- The lower shank of an exoskeleton, from a length link down to the ankle joint.
- Datum: axis of the ankle drive at its output face; the bar's centre line runs 19.5 mm behind that axis.
- Upper end: the link laps on a face 28 mm outward, from 104 to 148 mm below the datum. It brings M4 screws at 115 and 133 mm, 5.75 mm to either side, and 5 mm dowels at 109.5 and 138.5 mm.
- Lower end: ankle axis 322 mm below and 18.5 mm inward of the datum. A lever 14 mm thick turns there on a 12 mm pin, between 1 mm bush flanges, with 0.3 mm of end play. Its tail, 16 mm high, points to the rear and swings 43 degrees up and 36 down.
- Axle load: 3.2 kN from a push rod plus 1.2 kN of weight, along the bar. The rod acts on the tail 8 mm outward of the lever's middle.
- A cover screw, M4, enters the inner face at 124 mm.
- Four a year.

Drive and ankle lie in different planes, so the bar slants inward between 152 and 262 mm below the datum. It is milled from one 7075 block, 24 mm wide; a bolted offset would add a joint in the load path.

At the ankle it becomes a fork 26 mm wide. The slot is 16.3 mm: the lever, two bush flanges and the end play. Each cheek keeps 4.85 mm. The axle's 4.4 kN presses on 12 × 9.7 mm with 38 MPa on average. The rod's offset tips the lever with 3.2 kN × 8 mm = 26 N m, which shifts 1.2 kN from the inner cheek to the outer one, 21.15 mm apart from middle to middle. The outer cheek so carries 3.4 kN with 59 MPa, far below the 500 MPa at which 7075 yields.

The slot runs 36 mm above the axis. At 43 degrees the lever's tail reaches 22 mm up at the fork's rear edge, so it swings free. Both cheeks are reamed in line to 11.98 mm, which grips the pin and keeps the axis square.

The tongue is 22 mm thick, with blind M4 threads and tight dowel holes, so the dowels stay in it when the link is changed.

The model, in CadQuery:

```python
"""Shank bar: x forward, y up, z outward. x = 0 is the bar's centre line, 19.5 mm behind the datum."""

import cadquery as cq

SHANK = 425
ANKLE_UNIT_DROP = 103
ANKLE_IN = 18.5
PLATE_Z = 3.5
PLATE_T = 2.5
HOUSING_Z = PLATE_Z + PLATE_T
BAR_W = 24
BAR_TOP = 34
LAP_FROM = 56
LAP_TO = 100
LAP_T = 22
LAP_ROOT = 4
LAP_THREAD = 12.5
LAP_HOLES = [(x, y) for x in (-5.75, 5.75) for y in (71, 89)]
LAP_DOWELS = (65.5, 94.5)
LAP_DOWEL_D = 5
LAP_Z = HOUSING_Z + LAP_T
LENGTH_SPAN = 204  # from the drive's axis down to the point from which this lap is counted upward, with the shortest link; each further link is 10 longer
SHANK_SLANT = (152, 262)
ANKLE_DROP, FORK_W, FORK_DEPTH = SHANK - ANKLE_UNIT_DROP, 26, 36
CRANK_COVER_HOLES = (80, 124)
AXLE_D = 12
BUSH_FLANGE = 1
END_PLAY = 0.3  # of a bushed hinge in its fork, more than the widths of fork, eye and both flanges scatter
REAM_UNDER = 0.02
LEVER_T = 14
PITCH = {2: 0.4, 2.5: 0.45, 3: 0.5, 4: 0.7, 5: 0.8, 6: 1, 8: 1.25}
REAR = (-1, 0, 0)
OUT = (0, 0, 1)


def pressed(d):
    """The reamed hole that grips a pin; thin pins take half the undersize."""
    return round(d - REAM_UNDER / (2 if d < 6 else 1), 2)


def tapped(d, depth):
    """Blind threads, with the tap drill's run-out and point."""
    core, drilled = (d - PITCH[d]) / 2, depth + 2 * PITCH[d]
    return (
        cq.Workplane("XZ")
        .polyline([(0, 0), (d / 2, 0), (d / 2, -depth), (core, -depth), (core, -drilled), (0, -drilled - core * 0.36)])
        .close()
        .revolve(360, (0, 0, 0), (0, 1, 0))
    )


LAP_PINS = [(0, y) for y in LAP_DOWELS]
SIDE_VIEW = cq.Plane(origin=(0, 0, 0), xDir=OUT, normal=REAR)  # sketches of (z, y)

BAR_TONGUE = [(z, LENGTH_SPAN - y) for z, y in ((HOUSING_Z, LAP_TO), (LAP_Z, LAP_TO), (LAP_Z, LAP_FROM), (BAR_TOP, LAP_FROM))]


def make_shank_bar():
    inner, outer = -ANKLE_IN - FORK_W / 2, -ANKLE_IN + FORK_W / 2
    end = -ANKLE_DROP - BAR_W / 2
    side = [
        *[(z, -y) for z, y in BAR_TONGUE[::-1]],
        (HOUSING_Z, -SHANK_SLANT[0]),
        (inner, -SHANK_SLANT[1]),
        (inner, end),
        (outer, end),
        (outer, -SHANK_SLANT[1]),
        (BAR_TOP, -SHANK_SLANT[0]),
    ]
    inside_corners = [(LAP_Z, LAP_FROM - LENGTH_SPAN), (HOUSING_Z, -SHANK_SLANT[0]), (outer, -SHANK_SLANT[1])]
    bar = (
        cq.Workplane(SIDE_VIEW)
        .polyline(side)
        .close()
        .extrude(BAR_W / 2, both=True)
        .edges("|X")
        .filter(lambda e: any(abs(e.Center().z - z) < 0.01 and abs(e.Center().y - y) < 0.01 for z, y in inside_corners))
        .fillet(LAP_ROOT)
    )

    fork = (
        cq.Workplane(SIDE_VIEW)
        .center(-ANKLE_IN, -ANKLE_DROP)
        .slot2D(2 * FORK_DEPTH, LEVER_T + 2 * BUSH_FLANGE + END_PLAY, 90)
        .extrude(BAR_W, both=True)
    )
    rounding = (
        cq.Workplane("XY", origin=(0, -ANKLE_DROP, inner))
        .moveTo(-BAR_W / 2 - 1, 0)
        .lineTo(-BAR_W / 2, 0)
        .threePointArc((0, -BAR_W / 2), (BAR_W / 2, 0))
        .lineTo(BAR_W / 2 + 1, 0)
        .lineTo(BAR_W / 2 + 1, -BAR_W)
        .lineTo(-BAR_W / 2 - 1, -BAR_W)
        .close()
        .extrude(FORK_W)
    )
    bar = bar.cut(fork).cut(rounding)

    for x, y in LAP_HOLES:
        bar = bar.cut(tapped(4, LAP_THREAD).translate((x, y - LENGTH_SPAN, LAP_Z)))
    dowels = (
        cq.Workplane("XY", origin=(0, -LENGTH_SPAN, LAP_Z))
        .pushPoints(LAP_PINS)
        .circle(pressed(LAP_DOWEL_D) / 2)
        .extrude(-LAP_T)
    )
    axle = cq.Workplane("XY", origin=(0, -ANKLE_DROP, outer)).circle(pressed(AXLE_D) / 2).extrude(-FORK_W)
    cover_thread = tapped(4, 9.5).rotate((0, 0, 0), (1, 0, 0), 180).translate((0, -CRANK_COVER_HOLES[1], HOUSING_Z))
    return bar.cut(dowels).cut(axle).cut(cover_thread)


result = make_shank_bar()
```
